A small oil damper lies loose in the steel cup of a cabinet hinge. It needs a lid that keeps it down in transit and in use, and can be pushed in without tools. In service the hinge arm presses the damper back and down, so the lid carries no steady load.

Origin: cup centre, at the door's back face; y towards the cup's rear; depths into the cup.

- Well behind y 5: straight sides at x ±10.5, rear wall of 16.6 mm radius, 4 mm corner radii.
- Damper top: 2.6 deep, sliding along y. The damper is 7.6 mm wide, with 2.7 mm radii along its top edges, and has 0.25 mm of play to either side.
- Two steps in the well: tops 3.3 deep, from x ±5.85 outwards, ending at y 4.6 with 1.4 mm rounding.
- A slot in each side wall at y 9.7: 3.4 mm long, 7.8 to 8.8 deep.
- The arm needs the well ahead of y 3.
- Kitchen steam; 2,000,000 a year.

Clips that snap into the wall slots need springy sheet; soft steel would stay bent after the first push. So the lid is cut and folded from 0.4 mm C45, hardened and then nickel plated.

Its face lies 2 mm deep, which leaves 0.2 mm over the damper, and follows the well's outline with 0.2 mm clearance. Two lips at the front fold down to the rounded edges of the steps and support the lid there. They end at y 3.8, clear of the arm.

The lips must also clear the damper. They reach 3.4 mm deep, where its rounded shoulders are still 3.02 mm from its middle. Lips that start at x ±3 would overlap them by 0.02 mm, before any side play, and the lid would rest on the damper instead of on the steps. So notch and lips start at x ±3.8, which leaves 0.78 mm beside the shoulders, and 0.53 mm when the damper lies to one side.

At y 9.7 a 3 mm wide leg runs down each side and turns outwards into a foot. The feet reach x ±10.9, so each catches 0.4 mm of wall and springs in by that much on the way down. They sit 0.2 mm below the top of their slots. Cuts 0.5 mm wide beside each leg free its fold from the face.

CAD program (CadQuery, mm):

```python
"""Cover."""

import math

import cadquery as cq

CUP_T = 0.8
CUP_R = 17.4
WELL_REAR = 10.5  # inside half width
WELL_R = CUP_R - CUP_T
CLIP_WINDOW = (9.7, -8.3, 3.4, 1)  # takes the cover's foot
COVER_T, COVER_R, COVER_Z, COVER_GAP, COVER_FRONT = 0.4, 0.6, -2, 0.2, 4.8
COVER_NOTCH_X, COVER_NOTCH_Y, COVER_LIP_W = 3.8, 5.5, 5.6  # the lips clear the damper's shoulders
CLIP_X, CLIP_W, CLIP_FOOT = 9.8, 3, 0.5
CLIP_RELIEF = 0.5  # beside each clip

COVER_LIP_X = COVER_NOTCH_X + COVER_LIP_W / 2
CLIP_ROOT, CLIP_Y, CLIP_SOLE = CLIP_X - COVER_R - COVER_T, CLIP_WINDOW[0], CLIP_WINDOW[1] + CLIP_WINDOW[3] / 2 - COVER_GAP - COVER_T

BEND_R = COVER_R + COVER_T  # outside of a bend
BEND_Z = COVER_Z - BEND_R  # centre of the bends below the plate
FOOT_Z = CLIP_SOLE + BEND_R  # centre of the bends above the feet
FOOT_X = CLIP_X + COVER_R
C45 = math.sqrt(0.5)

# plate
plan = cq.Workplane("XY", origin=(0, 0, COVER_Z))
notch = (
    plan.center(0, COVER_FRONT)
    .rect(2 * COVER_NOTCH_X, 2 * (COVER_NOTCH_Y - COVER_FRONT))
    .extrude(-COVER_T)
    .edges("|Z").edges(">Y").fillet(0.5)
)
reliefs = (
    plan.pushPoints([(CLIP_ROOT + 2, CLIP_Y), (-CLIP_ROOT - 2, CLIP_Y)])
    .rect(4, CLIP_W + 2 * CLIP_RELIEF)
    .extrude(-COVER_T)
)
plate = (
    plan.circle(WELL_R - COVER_GAP)
    .extrude(-COVER_T)
    .intersect(
        plan.center(0, COVER_FRONT + CUP_R / 2)
        .rect(2 * (WELL_REAR - COVER_GAP), CUP_R)
        .extrude(-COVER_T)
    )
    .edges("|Z").edges(">Y").fillet(4 - COVER_GAP)
    .cut(notch)
    .cut(reliefs)
)

# front lip, bent down
lip = (
    cq.Workplane("YZ", origin=(COVER_LIP_X, 0, 0))
    .moveTo(COVER_FRONT, COVER_Z)
    .threePointArc(
        (COVER_FRONT - BEND_R * C45, BEND_Z + BEND_R * C45),
        (COVER_FRONT - BEND_R, BEND_Z),
    )
    .lineTo(COVER_FRONT - BEND_R, BEND_Z - COVER_T)
    .lineTo(COVER_FRONT - COVER_R, BEND_Z - COVER_T)
    .lineTo(COVER_FRONT - COVER_R, BEND_Z)
    .threePointArc(
        (COVER_FRONT - COVER_R * C45, BEND_Z + COVER_R * C45),
        (COVER_FRONT, COVER_Z - COVER_T),
    )
    .close()
    .extrude(COVER_LIP_W / 2, both=True)
)

# side clip, bent down and out again into a foot
clip = (
    cq.Workplane("XZ", origin=(0, CLIP_Y, 0))
    .moveTo(CLIP_ROOT, COVER_Z)
    .threePointArc(
        (CLIP_ROOT + BEND_R * C45, BEND_Z + BEND_R * C45),
        (CLIP_X, BEND_Z),
    )
    .lineTo(CLIP_X, FOOT_Z)
    .threePointArc(
        (FOOT_X - COVER_R * C45, FOOT_Z - COVER_R * C45),
        (FOOT_X, CLIP_SOLE + COVER_T),
    )
    .lineTo(FOOT_X + CLIP_FOOT, CLIP_SOLE + COVER_T)
    .lineTo(FOOT_X + CLIP_FOOT, CLIP_SOLE)
    .lineTo(FOOT_X, CLIP_SOLE)
    .threePointArc(
        (FOOT_X - BEND_R * C45, FOOT_Z - BEND_R * C45),
        (CLIP_X - COVER_T, FOOT_Z),
    )
    .lineTo(CLIP_X - COVER_T, BEND_Z)
    .threePointArc(
        (CLIP_ROOT + COVER_R * C45, BEND_Z + COVER_R * C45),
        (CLIP_ROOT, COVER_Z - COVER_T),
    )
    .close()
    .extrude(CLIP_W / 2, both=True)
)

result = (
    plate.union(lip)
    .union(lip.mirror("YZ"))
    .union(clip)
    .union(clip.mirror("YZ"))
)
```
